- Job: the lower long member on each side of a router bed. It ties five posts together and passes their load to the feet.
- Datum: the sill's mid-length; heights from the floor.
- Posts: 150 x 150 mm, at 0, ±1080 and ±2160 mm. They stand on the sill at 200 mm height.
- Cross ties: 150 mm wide and 100 mm high, butting on the inner side at each post, from 100 to 200 mm height.
- Foot plates: under the sill at each post, upper face at 100 mm. The foot's axis lies 60 mm outside the sill's outer face.
- End panels lie flat against the outer faces of the end posts.
- On one side of the bed, three arms 50 mm square are welded to the outer face at 350, 1190 and 2030 mm, their tops at 200 mm height.
- Load: up to 10 kN at a post. One foot may hang free on an uneven floor.
- Dusty, dry hall. 240 a year.

The posts and foot plates leave a space 100 mm high, and the posts ask for 150 mm of width. What remains is the kind of section and its wall.

The feet stand outside the sill and try to twist it, so I take a closed hollow section, 150 x 100 x 6 mm, rather than a channel. The bad case is an end foot hanging free: 10 kN at 1080 mm gives 10.8 kN m. Over a section modulus of 89 cm³, rounded corners allowed for, that is 121 N/mm², just over half of S235's yield, without counting any help from the frame above.

The length is 4 x 1080 + 150 = 4470 mm, which brings the ends flush with the end posts so that the panels lie flat. It is a plain sawn length with square ends and no holes; everything is welded on. It is painted with the bed.

The model, in CadQuery:

```python
"""Sill. The origin lies at mid-length in the middle of the section, 150 mm above the floor; STATIONS count from the bed's infeed end."""

import cadquery as cq


def row(count, pitch, middle=0):
    return [middle + (k - (count - 1) / 2) * pitch for k in range(count)]


SILL = (150, 100, 6)
BED_POST = (150, 150, 8)
BAY = 1080
STATIONS = row(5, BAY, 2510)
SILL_L = STATIONS[-1] - STATIONS[0] + BED_POST[0]
ALONG_X = "YZ"


def box_tube(size, length, way):
    """A length of hollow section, centred on the origin."""
    w, h, wall = size
    section = (
        cq.Sketch()
        .rect(w, h)
        .vertices()
        .fillet(2 * wall)
    )
    bore = (
        cq.Sketch()
        .rect(w - 2 * wall, h - 2 * wall)
        .vertices()
        .fillet(wall)
    )
    return (
        cq.Workplane(way)
        .placeSketch(section)
        .extrude(length / 2, both=True)
        .cut(cq.Workplane(way).placeSketch(bore).extrude(length / 2, both=True))
    )


def make_sill():
    return box_tube(SILL, SILL_L, ALONG_X)


result = make_sill()
```
